Long ailerons bend if only their ends are held. This small bracket supports the middle of the hinge tube on a drone's wing. Datum: the tube's axis.
- The tube is carbon, 8 mm across. It stands still, but must slide in and out lengthwise by hand.
- The wing's rear spar is a flat upright wall 9.4 mm ahead of the axis. At least 6 mm of it is free above and below the axis.
- The hollow aileron turns ±20° round the tube. Its nose has an outer radius of 7.4 mm and an inner one of 6.4 mm, with a slot 4 mm wide to let the bracket in.
- The servo can push or pull the hinge with about 100 N, fore and aft.
- No grease: the field is dusty.
- 120 a year.

Everything happens in a slot 4 mm wide, so the bracket is a plate 3 mm thick with 0.5 mm of air each side. It is printed in nylon powder, which needs no tool and slides dry on carbon.

A ring of 11.4 mm outside stays 0.7 mm clear of the aileron's inside. Its bore is 8.25 mm, chamfered on both sides, so the tube finds its way through by hand. The ring's two walls give 2 × 1.575 × 3 = 9.5 mm², and 100 N makes about 11 MPa.

A 6 mm high arm leads forward to the spar and carries the same load at 5.6 MPa. There a foot of 20 × 11 mm gives a bond of 220 mm², or 0.45 MPa on average. The foot is only 1.2 mm thick, because it has to fit between the spar and the turning nose, where it leaves about 0.75 mm. So thin a foot bends, and doesn't spread a pull evenly: most of it stays within about 1.2 mm of the arm, on 5.4 × 8.4 = 45 mm², at about 2.2 MPa. Epoxy bears that if both faces are roughened first.

The part in OpenSCAD (millimetres):

```openscad
// Aileron hanger.

$fn = 96;

AILERON_NOSE = 7.4;
HINGE_D = 8;
HINGE_BORE = HINGE_D + 0.25;
HANGER_T = 3;
eps = 0.01;

nose = AILERON_NOSE;
spar = -nose - 1.95;

// A bore along z, centred on the origin, with a lead-in at each end.
module bore(d, length, lead_in) {
    cylinder(d = d, h = length + 2 * eps, center = true);
    for (side = [0, 1])
        mirror([0, 0, side])
            translate([0, 0, length / 2 - lead_in])
                cylinder(r1 = d / 2, r2 = d / 2 + lead_in + eps, h = lead_in + eps);
}

difference() {
    union() {
        rotate([90, 0, 90])
            linear_extrude(HANGER_T, center = true) {
                circle(HINGE_D / 2 + 1.7);
                translate([spar, -3])
                    square([-spar, 6]);
            }
        translate([-10, spar, -5.5])
            cube([20, 1.2, 11]);
    }
    rotate([90, 0, 90])
        bore(HINGE_BORE, HANGER_T, 0.3);
}
```
